Hang a forward-looking radar under a drone's nose, with nothing in front of its face.

Heights are measured down from the flat underside of the nose tray; x runs aft. Four M4 screws come up into the tray at x = -470 and -412, 35 mm either side of the centre line. The radar is a box 28 mm deep, 96 mm wide and 70 mm high, centred on x = -500, with its top 8 mm below the tray. It has two M4 threads in each side, 22 and 58 mm down. It weighs 130 g. Its lead leaves at the back.

Expect constant vibration from the rotors, and spray. The aim mustn't shift in service. We build 150 drones a year.

The radar's threads are in its sides and the tray's screws are above, so a U of sheet joins them with two bends. The web lies flat against the tray, and two cheeks come down with 96 mm between them, the radar's own width. The front stays open for the beam and the back for the lead.

I cut it by laser from 1.52 mm 5052-H32, which takes a tight bend without cracking, then bend, tumble and anodise it.

The radar sits 30 mm ahead of the front screws. The cheeks therefore run back along the whole web, to x = -394, and taper from 70 mm deep at the radar to 52 mm at the rear. As deep plates on edge they resist nodding, which would shift the aim. Each has a window behind the radar. Two 4.5 mm holes in each cheek fix the radar against turning.

The part in CadQuery (millimetres):

```python
"""Radar bracket."""

import cadquery as cq

SIDES = (-1, 1)  # port, starboard
SHEET_T = 1.52
TRAY_POSTS = [(x, side * 35) for x in (-470, -412) for side in SIDES]
NOSE_RADAR_X, NOSE_RADAR = -500, (28, 96, 70)
NOSE_RADAR_SCREWS = (-22, -58)
BRACKET_HALF = NOSE_RADAR[1] / 2 + SHEET_T / 2
BRACKET_CHEEK = [(-508, 5), (-508, -70), (-484, -70), (-394, -52), (-394, 5)]
BRACKET_WINDOW = [(-472, -56), (-406, -43), (-406, -16), (-440, -16)]


def prism(points, radius, half=100):
    outline = cq.Sketch().polygon([*points, points[0]]).vertices().fillet(radius)
    return cq.Workplane("XZ").placeSketch(outline).extrude(half, both=True)


def block(width, top, radius):
    """Long block from the bracket's foot up to `top`, with its upper edges rounded."""
    return (
        cq.Workplane("XY", origin=(NOSE_RADAR_X, 0, -70))
        .box(300, width, 70 + top, centered=(True, True, False))
        .edges("|X and >Z")
        .fillet(radius)
    )


sheet = block(2 * BRACKET_HALF + SHEET_T, 0, 2 * SHEET_T).cut(
    block(2 * BRACKET_HALF - SHEET_T, -SHEET_T, SHEET_T)
)

post_holes = cq.Workplane("XY").pushPoints(TRAY_POSTS).circle(4.5 / 2).extrude(4, both=True)
radar_holes = (
    cq.Workplane("XZ")
    .pushPoints([(NOSE_RADAR_X, z) for z in NOSE_RADAR_SCREWS])
    .circle(4.5 / 2)
    .extrude(1.5 * BRACKET_HALF, both=True)
)

result = (
    sheet.intersect(prism(BRACKET_CHEEK, radius=4))
    .cut(prism(BRACKET_WINDOW, radius=3))
    .cut(post_holes)
    .cut(radar_holes)
)
```
